- Keeps the inner rings of two ball bearings apart on a drone motor's shaft.
- Bearings: 12 × 28 × 8 mm, with 10 mm between their facing sides. The inner rings are about 17 mm outside.
- Shaft: 12.01 mm, turning at up to 4,200 rpm.
- A separate sleeve of 24 mm bore keeps the outer rings 10 mm apart and stands still.
- An M5 screw in the shaft's end, tightened to 2.5 N·m, clamps both inner rings. That force, about 2.5 kN, must go from ring to ring and not through the balls.
- Closed space, some damp. 800 a year.

Length is what counts on this part. If it were shorter than the outer sleeve, the screw's force would pass through the balls. It is therefore turned and parted from bar, then faced to 10 mm +0.02/0 as a separate step. Two plain 10 mm lengths wouldn't do: at ±0.1 mm each, it could end up 0.2 mm short. The sleeve's designer is asked for 10 mm 0/−0.02, measured after anodising. This part is then never the shorter one, and at most 0.04 mm the longer. Stainless 303 turns easily and only needs passivating, which leaves the faced length as it is.

The outside is 16 mm, so the ends bear on the 17 mm inner rings and touch nothing that stands still; the fixed sleeve is 4 mm away all round. The bore is 12.2 mm, which slides over the shaft without a press.

A 0.3 mm chamfer on the outer edges keeps burrs off the rings. It leaves an end face from 12.2 to 15.4 mm across, about 69 mm². The clamping force puts 2,500 / 69 = 36 MPa on it, far below what the steel bears.

The model, in CadQuery:

```python
"""Shaft spacer."""

import cadquery as cq

SHAFT_SPACER = [(6.1, 0), (7.7, 0), (8, 0.3), (8, 9.7), (7.7, 10), (6.1, 10)]  # the shaft's screw clamps through it, not through the balls: length 10 +0.02/0, the outer sleeve's 10 0/-0.02

spacer = cq.Workplane("XZ").polyline(SHAFT_SPACER).close().revolve(360, (0, 0), (0, 1))

result = spacer
```
